A lifting deck comes down on round posts, and a proximity switch has to report that it has landed. Design the piece that carries the switch on a post.

Take the underside of the landed girder as zero height, and the post's surface as zero reach.

- Post: 65 mm across. Its cap is 8 mm thick just under the girder and stands 1 mm proud of the post, with a weld below it.
- Switch: 28 x 18 x 16 mm, on two M4 screws 46 apart, with ears 3 mm thick. It senses steel at up to 10 mm and must let go once the girder is 5 mm off the post.
- The girder, 60 mm wide, must never strike switch or carrier.
- Someone may grab the carrier: 200 N sideways at its tip.
- Quantity: 24 a year.

The switching point fixes the height. With a range of 10 mm and release at 5 mm of lift, the switch must sit 5 mm below the landed girder. The plate's top edge lies at the same level, so the girder rests on the post and touches neither.

A flat S235 plate, laser-cut and welded on edge to the post, is enough. It reaches out 90 mm, and the switch is centred at 52. Two M4 threads at 29 and 75 are tapped in the plate, which is 6 mm thick and so gives more than eight turns.

The upper corner at the post is cut off by 12 x 12 to clear the cap and its weld. That leaves a root 43 high. The lower edge tapers from 60 to 30 below the girder. A 200 N grab at the tip bends the root at 18,000 / 258 = 70 MPa. The outer corners are rounded to 4 mm.

CAD program (CadQuery, mm):

```python
"""Switch plate. It stands out from a rear post, with the girder's underside at y = 0."""

import cadquery as cq

GUSSET_T = 6
EAR_OUT = 9  # from a device's case to its screw
SWITCH = (28, 18, 16, 1)
DOWN_SWITCH = 52
SWITCH_GAP = 5
SWITCH_PLATE = (90, 60)
SIDES = (-1, 1)


def ears(x, y, length):
    return [(x + s * (length / 2 + EAR_OUT), y) for s in SIDES]


DOWN_SWITCH_AT = (DOWN_SWITCH, -SWITCH_GAP - SWITCH[1] / 2)

(length, height), top = SWITCH_PLATE, -SWITCH_GAP
plate = (
    cq.Workplane("XY")
    .polyline([(0, -height), (length, -height / 2), (length, top), (12, top), (0, top - 12)])
    .close()
    .extrude(GUSSET_T)
    .edges("|Z and >X")
    .fillet(4)
    .faces(">Z")
    .workplane(origin=(0, 0, 0))
    .pushPoints(ears(*DOWN_SWITCH_AT, SWITCH[0]))
    .hole(4)
)

result = plate
```
